This shaft hangs a rotor and its propeller under a small motor that reaches 62,000 rpm. The datum is the face of the rotor cap where the propeller seats; up is positive. The cap is aluminium, 2 mm thick, pressed on in a 2 mm H7 bore. Two bearings of 2 mm bore, with inner rings 2.9 mm across, occupy 3.1 to 5.1 mm and 10.8 to 12.8 mm, and must slide over the shaft. A 0.2 mm shim and a 0.3 mm thick E-clip for a 1.2 mm groove go above the upper one. Below the datum, a 4 mm thick propeller hub is centred on 1.5 mm, and its torque goes through screws into the cap. Thrust is 1.9 N upward; at rest the rotor and propeller, about 6 g, hang. 8,000 a year.

Thrust pushes this shaft up into its bearings, so I give it a collar 2.8 mm across. It bears on the lower inner ring without touching the outer one, and its other side stops the cap when that is pressed on.

Above the collar the journal is 1.99 mm and slides through both rings. The groove for the clip is 0.4 mm wide, so shim and clip leave 0.1 mm of end play. The groove is the thinnest section, 1.2 mm, but it carries only the hanging rotor and propeller: even at 500 g that is 30 N, or 27 MPa.

The cap's seat is 2.015 mm with a short lead, tight in its bore. Below it a 1.5 mm spigot, 3.5 mm long, centres the propeller.

Stainless 420 can be turned soft, then hardened. The seats are ground afterwards, since runout at this speed becomes vibration.

The model, in FreeCAD:

```python
"""Motor shaft, drawn upright. The brief's datum, the cap's face where the propeller seats, is at z = 19.1 (CAP_Z)."""

import FreeCAD as App
import Part
from FreeCAD import Vector

GUARD_TOP = 21
STANDOFF_L = 11
PLATE_Z = GUARD_TOP + STANDOFF_L
TUBE_Z = 22.2
BEARING_BORE = 2
BEARING_W = 2
SEAT_LEAD = 0.1
TOP_BEARING_Z = PLATE_Z - SEAT_LEAD - BEARING_W  # underside of the upper bearing
SHIM_T = 0.2
GROOVE_D = 1.2
GROOVE_W = 0.4
GROOVE_Z = TOP_BEARING_Z + BEARING_W + SHIM_T
CAP_Z = 19.1
CAP_TOP = 21.1
CAP_LEAD = 0.3
SHAFT_Z, SHAFT_TOP, SHAFT_PRESS, SPIGOT_D = 15.6, 33.1, 0.015, 1.5  # T-mount: 1.5 shaft, two M2 screws 5 apart
COLLAR_D, JOURNAL_D = 2.8, BEARING_BORE - 0.01  # the collar stops the press and bears on the lower inner ring; the journal slides in both rings
SHAFT_CHAMFER = 0.15


def turned(profile):
    """A solid of revolution about z from (radius, z)."""
    points = [Vector(r, 0, z) for r, z in profile]
    face = Part.Face(Part.makePolygon(points + points[:1]))
    return face.revolve(Vector(0, 0, 0), Vector(0, 0, 1), 360)


SEAT_D = BEARING_BORE + SHAFT_PRESS
SHAFT_SEAT = [(SEAT_D / 2 - 0.1, CAP_Z), (SEAT_D / 2, CAP_Z + CAP_LEAD), (SEAT_D / 2, CAP_TOP)]

journal, spigot, c = JOURNAL_D / 2, SPIGOT_D / 2, SHAFT_CHAMFER

result = turned([(0, SHAFT_Z), (spigot - c, SHAFT_Z), (spigot, SHAFT_Z + c), (spigot, CAP_Z), *SHAFT_SEAT, (COLLAR_D / 2, CAP_TOP), (COLLAR_D / 2, TUBE_Z), (journal, TUBE_Z), (journal, GROOVE_Z),
               (GROOVE_D / 2, GROOVE_Z), (GROOVE_D / 2, GROOVE_Z + GROOVE_W), (journal, GROOVE_Z + GROOVE_W), (journal, SHAFT_TOP - c), (journal - c, SHAFT_TOP), (0, SHAFT_TOP)])
Part.show(result)
```
